- Floor of a lifting and weighing module; it joins the module to a guided vehicle.
- Datum: plate centre. Room: 670 x 670 mm.
- Vehicle, M8: two wheel drives at x ±40, y ±150 and ±190; four castors, each on a 50 mm square round (±215, ±215).
- Drive wheels: 200 x 85 mm free at the middle of both y sides, from y ±215 outward.
- Eight M10 columns at (±170, ±105) and (±105, ±170), with nuts up to 22 mm across on both faces.
- A load cell's seat, 20 x 30 mm, at (55, 0): two M8 from below at (57, ±7.5), and two 4 mm dowels at (49, ±11) that set it square.
- A beam over the plate: M5 from above at (±102.5, ±8). An M6 overload stop, adjustable, at (-55, 0).
- Load: 3,000 N down at x = 0, which enters through the seat.
- Dry hall; 20 a year; keep it light.

The load acts 55 mm beside its seat, so the seat also twists the plate with 3,000 × 0.055 = 165 N m. I estimate 350 to 500 MPa round it in a 5 mm plate. S355 would yield, and a thicker plate would be heavy, so this is 5 mm wear steel.

It is laser-cut, 600 mm square. Wells of 210 x 90 mm clear the wheels. Two stepped windows, in the areas between columns and castors, save about 3 kg and stay 9 mm clear of the columns' nuts. Their corners have a radius of 15 mm.

Holes are drilled in a jig, and the dowels' are reamed, since they set the cell square. The M5 and M6 threads are cut straight into the plate. The outline and windows are broken by 0.3 mm so that the powder coat holds on the edges. The cell's seat, the faces under screw heads and nuts, the threads and the dowels' holes must be masked: the coat would creep under the screws' pull, and choke the holes.

The model, in build123d:

```python
"""Base plate."""

from build123d import *

CLEAR = {3: 3.4, 4: 4.5, 5: 5.5, 6: 6.6, 8: 9, 10: 11}  # clearance holes, ISO 273 medium
BREAK = 0.3  # broken edge
QUARTERS = [(1, 1), (-1, 1), (-1, -1), (1, -1)]
SIDES = (1, -1)
COLUMN_D = 10
COLUMN_FAR, COLUMN_NEAR = 170, 105
COLUMNS = [(a * x, b * y) for x, y in ((COLUMN_FAR, COLUMN_NEAR), (COLUMN_NEAR, COLUMN_FAR)) for a, b in QUARTERS]
BASE_W, BASE_R, BASE_T = 600, 100, 5
WELL_W, WELL_R, WELL_LIP_R = 210, 15, 2  # wells for the vehicle's two drive wheels
WAIST = 420  # across the wells
DRIVE_BOLTS = [(a * 40, b * y) for y in (150, 190) for a, b in QUARTERS]  # M8, for the vehicle's two wheel drives
CASTOR_AT, CASTOR_SPAN = 215, 50  # four M8 for each of its castors
CASTOR_BOLTS = [(a * CASTOR_AT + c * CASTOR_SPAN / 2, b * CASTOR_AT + d * CASTOR_SPAN / 2) for a, b in QUARTERS for c, d in QUARTERS]
BASE_WINDOWS = [(235, 90, 330), (165, 70, 170)]  # x, length and width of two that run together; they save weight
WINDOW_R = 15
CELL_L = 130
CELL_PAD_L = 20
CELL_SCREW_D, CELL_SCREW_X, CELL_SCREW_Y = 8, 57, 7.5  # toward the heel of the seat, which stays shut up to 4.3 kN
CELL_SCREWS = [(CELL_SCREW_X, a * CELL_SCREW_Y) for a in SIDES]
DOWEL_D = 4
DOWELS = [(49, a * 11) for a in SIDES]
CELL_PAD_X = (CELL_L - CELL_PAD_L) / 2
STOP = (-CELL_PAD_X, 0)
STOP_D = 6
BEAM_L = 230
BAR_W = 25
BAR_X = (BEAM_L - BAR_W) / 2
BEAM_SCREW_Y = 8
BEAM_SCREWS = [(a * BAR_X, b * BEAM_SCREW_Y) for a, b in QUARTERS]


def flats(plate):
    """A plate's underside and its top."""
    faces = plate.faces().sort_by(Axis.Z)
    return faces[0], faces[-1]


with BuildSketch() as window:
    for x, length, width in BASE_WINDOWS:
        with Locations((x, 0)):
            Rectangle(length, width)
    fillet(window.vertices(), WINDOW_R)
with BuildPart() as plate:
    with BuildSketch() as outline:
        RectangleRounded(BASE_W, BASE_W, BASE_R)
        with GridLocations(0, BASE_W, 1, 2):
            RectangleRounded(WELL_W, BASE_W - WAIST, WELL_R, mode=Mode.SUBTRACT)
        fillet([v for v in outline.vertices() if abs(v.X) <= WELL_W and abs(v.Y) > BASE_W / 2 - 1], WELL_LIP_R)
        with PolarLocations(0, 2):
            add(window.sketch, mode=Mode.SUBTRACT)
    extrude(amount=BASE_T)
    with Locations(*DRIVE_BOLTS, *CASTOR_BOLTS):
        Hole(CLEAR[8] / 2)
    chamfer([e for face in flats(plate) for e in face.edges()], BREAK)
    with Locations(*COLUMNS):
        Hole(CLEAR[COLUMN_D] / 2)
    with Locations(*BEAM_SCREWS):
        Hole(5 / 2)
    with Locations(*CELL_SCREWS):
        Hole(CLEAR[CELL_SCREW_D] / 2)
    with Locations(*DOWELS):
        Hole(DOWEL_D / 2)
    with Locations(STOP):
        Hole(STOP_D / 2)

result = plate.part
```
